A mower deck hangs on four arms, each pinned to a lug on the deck's top. This is the lug for the two rear arms.

- The 11.94 mm pin lies across the machine, 44.6 mm above the deck's flat top of 3 mm steel.
- The front lugs, 275 mm ahead, locate the deck lengthwise. Deck and frame are both welded, so the two pitches may differ by 1.2 mm either way; the rear lugs must not bind.
- The arm swings 50 degrees beside the lug.
- Vertical load: 100 N standing, 300 N in a jolt.
- On a 40 degree side slope the deck pushes 130 N sideways on each lug, three times that in a jolt.
- Surroundings: engine heat, wet grass.
- Quantity: 1,200 a year.

The rear pins must carry weight but not fix the deck lengthwise. So the eye is a slot, 15 mm long and 12.3 high: the pin can shift 1.5 mm either way, while vertical play stays under 0.4 mm.

Side load sets the plate. 390 N at 44.6 mm is 17 N m, which on a foot 60 mm long and 6.35 thick gives about 43 MPa. The long foot also spreads the load into the deck's 3 mm sheet, where a narrow one would dent it.

The lug tapers from 60 mm at the deck to 24 at its rounded top, 15 mm above the pin's axis. It is laser-cut from S235 and welded upright to the deck. Since the slot already allows for the weld's errors, it needs no reaming afterwards. It is masked when the deck is powder coated, so paint does not fill the clearance.

The part in CadQuery (millimetres):

```python
"""Rear lug."""

from math import cos, radians, sin
import cadquery as cq

LUG_T = 6.35
PIVOT_Z = 292
ARM_L = 175
ARM_DROP = 11
DECK_LUG = (24, 60)
LUG_SLOT = (15, 12.3)  # takes up what the welded pitches of frame and deck differ by
DECK_Z = 214


def polar(radius, angle):
    return radius * cos(radians(angle)), radius * sin(radians(angle))


HANG_Z = PIVOT_Z + polar(ARM_L, -ARM_DROP)[1]


def make_deck_lug(eye):
    """Origin at its eye."""
    low, half, foot = DECK_Z - HANG_Z, DECK_LUG[0] / 2, DECK_LUG[1] / 2
    return (
        cq.Workplane("YZ")
        .polyline([(-foot, low), (foot, low), (half, half + 3), (-half, half + 3)])
        .close()
        .extrude(LUG_T / 2, both=True)
        .edges("|X and >Z")
        .fillet(half)
        .cut(eye)
    )


slot = cq.Workplane("YZ").slot2D(*LUG_SLOT).extrude(LUG_T, both=True)

result = make_deck_lug(slot)
```
